- Centres a gripper's mounting plate on a robot's tool flange.
- Datum: the face where flange and plate meet.
- Flange side: a pilot bore of 80 mm H7, 8 mm deep, with a 40 mm hole through its middle.
- Plate side: an aluminium plate 15 mm thick with a laser-cut hole of 60 mm.
- An air tube of 12 mm and a signal lead of 8 mm pass through the middle, and must not chafe.
- Six screws carry the gripper's weight and torque, and one dowel sets its angle. This part only centres the plate while it is fitted.
- It must stay in place without fasteners of its own.
- Indoors. One per robot, 400 a year.

Two holes of different sizes and accuracy have to be lined up, so the bush has two diameters with different fits.

In the flange it is 79.96 mm, a close slide in the H7 pilot. In the plate it is 59.6 mm, 0.4 mm under the hole. A laser-cut hole is not accurate enough for a close fit, and the dowel needs that freedom: a tight bush and a tight dowel would both fix the same distance.

The large end is 7.8 mm long in a pilot 8 mm deep, so it never holds the two faces apart. Its shoulder rests on the plate, and the flange covers its other side. It is therefore captive once the screws are in. The small end is 15 mm long and finishes flush with the plate.

A 40 mm bore continues the flange's hole without a step, and chamfers of 1 and 2 mm keep its edges off the leads.

It is turned from a C45 slug and blackened; steel keeps its edges when grippers are changed.

CAD program (CadQuery, mm):

```python
"""Pilot bush."""

import cadquery as cq

LEAD_IN = 1
SLIP = 0.04
# ISO 9409-1-125-6-M10
FLANGE_PILOT = 80
FLANGE_PILOT_DEEP = 8
FLANGE_BORE = 40
MOUNT_THICK = 15

result = (
    cq.Workplane("XY")
    .circle((FLANGE_PILOT - SLIP) / 2)
    .extrude(FLANGE_PILOT_DEEP - 0.2)
    .union(cq.Workplane("XY").circle(59.6 / 2).extrude(-MOUNT_THICK))
    .faces(">Z")
    .workplane(origin=(0, 0, 0))
    .hole(FLANGE_BORE)
    .faces(">Z")
    .edges()
    .chamfer(LEAD_IN)
    .faces("<Z")
    .edges(cq.selectors.RadiusNthSelector(0))
    .chamfer(2)
    .faces("<Z")
    .edges(cq.selectors.RadiusNthSelector(-1))
    .chamfer(LEAD_IN)
)
```
